- Job: drive a toy quadcopter's rotor gear from a small motor. Datum: underside of the arm z 0, motor axis, mm.
- Motor shaft: ∅1.0, pointing down, end at z 1.5. The pinion must grip it without key or cement.
- Gear: 56 teeth, module 0.3, 20° pressure angle, profile shift −0.3, z 2.2 to 4.2, floating by ±0.15; axis 9.75 away.
- Reduction: about 6 to 1.
- Hole in the arm's floor above: ∅4.4. The motor goes in from above with the pinion already on it.
- Cover below: top face z 1.0.
- Load: 1.5 mN·m at most, up to 35,000 rpm, in dry air.
- Quantity: 400,000 a year.

The centre distance fixes the count: 2 × 9.75 / 0.3 = 65 teeth in all, so 9 here, and a ratio of 6.2. Nine teeth would be badly undercut at standard form. A profile shift of +0.3 thickens their roots and matches the gear's −0.3, and the tips are shortened to 0.85 of a module. The outside is then 3.4 mm, which passes the 4.4 mm hole.

I mould it in nylon, which stretches over the shaft without splitting. The bore is 0.96 mm, so it opens by 4 % on the 1.0 mm shaft, and 0.55 mm of plastic remains between bore and tooth root. How much torque the press holds is to be tested.

At 1.5 mN·m the tooth force is only 1.5 / 1.35 = 1.1 N. The pinion is 3 mm long, from z 1.7 to 4.7, and so overlaps the 2 mm gear by 0.5 mm at each side, more than the gear floats.

The model, in build123d:

```python
"""Pinion."""

from math import acos, cos, degrees, pi, radians, sin, tan
from build123d import *

CUT = Mode.SUBTRACT
SIDES = (1, -1)
PRESS = 0.04
MODULE = 0.3
PINION_TEETH = 9
SHIFT = 0.3
BACKLASH = 0.08
DEDENDUM = 1.35
MOTOR_SHAFT = 1.0
SHAFT_Z = 1.5
PINION_W = 3.0


def polar(r, angle, about=(0, 0)):
    return about[0] + r * cos(radians(angle)), about[1] + r * sin(radians(angle))


def gear_outline(teeth, shift, addendum=1.0):
    """Involute teeth of 20 degrees, the first on +x."""
    pitch, angle = MODULE * teeth / 2, radians(20)
    base, root, tip = pitch * cos(angle), pitch - (DEDENDUM - shift) * MODULE, pitch + (addendum + shift) * MODULE
    involute = lambda r: tan(a := acos(min(base / r, 1))) - a
    middle = (MODULE * (pi / 2 + 2 * shift * tan(angle)) - BACKLASH / 2) / (2 * pitch) + involute(pitch)
    half = lambda r: degrees(middle - involute(r))
    start = max(base, root)
    radii, edges = (start, (start + tip) / 2, tip), []
    for k in range(teeth):
        at, step = 360 * k / teeth, 360 / teeth
        for side in SIDES:
            edges.append(Edge.make_three_point_arc(*(polar(r, at + side * half(r)) for r in radii)))
            if start > root:
                edges.append(Edge.make_line(polar(root, at + side * half(start)), polar(start, at + side * half(start))))
        edges.append(Edge.make_line(polar(tip, at - half(tip)), polar(tip, at + half(tip))))
        edges.append(Edge.make_line(polar(root, at + half(start)), polar(root, at + step - half(start))))
    return Face(Wire(edges))


with BuildPart() as part:
    with BuildSketch(Plane.XY.offset(SHAFT_Z + 0.2)):
        add(gear_outline(PINION_TEETH, SHIFT, 0.85))
        Circle((MOTOR_SHAFT - PRESS) / 2, mode=CUT)
    extrude(amount=PINION_W)

result = part.part
```
